Six of these hold the two frame plates of a small quadcopter 25 mm apart. An M2 screw enters each end on the axis. From above it reaches 6 mm in, from below up to 5 mm.

A moulded sleeve of the propeller guard slides down over the part during assembly; its bore is 4.2 mm at the narrowest, halfway up. In a hard landing each one carries at most about 15 N along its axis, besides the pull of its screws. The screws come out whenever a guard is changed, so the threads see repeated use. The craft flies outdoors, and every gram counts. At 5,000 craft a year we need 30,000.

Repeated screwing calls for metal threads, and low weight for aluminium. I use 6061-T6 bar of 4 mm, which enters the 4.2 mm sleeve as it comes. The lathe then only has to face, chamfer and tap the ends; anodising protects the part outdoors.

The thread is M2, 7 mm deep at each end, 1 mm more than the longest screw reaches. The tapping drill goes 1.2 mm further, to leave room for the tap's lead. Between the two holes 8.6 mm stays solid. Beside the thread the wall is 1 mm, a section of about 9.4 mm², so 15 N makes only 1.6 MPa.

The 0.3 mm chamfers guide the guard's sleeve on. Both ends are alike, so the post can't be fitted upside down.

CAD program (FreeCAD, mm):

```python
"""Post. Tapped M2 at both ends."""

import FreeCAD as App
import Part
from FreeCAD import Vector

POST_L = 25
POST_D, POST_THREAD = 4, 7
M2 = 2
M2_PITCH = 0.4
LEAD_IN = 0.3  # chamfer round both ends

post = Part.makeCylinder(POST_D / 2, POST_L)
post = post.makeChamfer(LEAD_IN, [e for e in post.Edges if isinstance(e.Curve, Part.Circle)])
for end, inward in ((Vector(0, 0, POST_L), Vector(0, 0, -1)), (Vector(0, 0, 0), Vector(0, 0, 1))):
    post = post.cut(Part.makeCylinder(M2 / 2, POST_THREAD, end, inward))
    post = post.cut(Part.makeCylinder((M2 - M2_PITCH) / 2, POST_THREAD + 3 * M2_PITCH, end, inward))

result = post
Part.show(result)
```
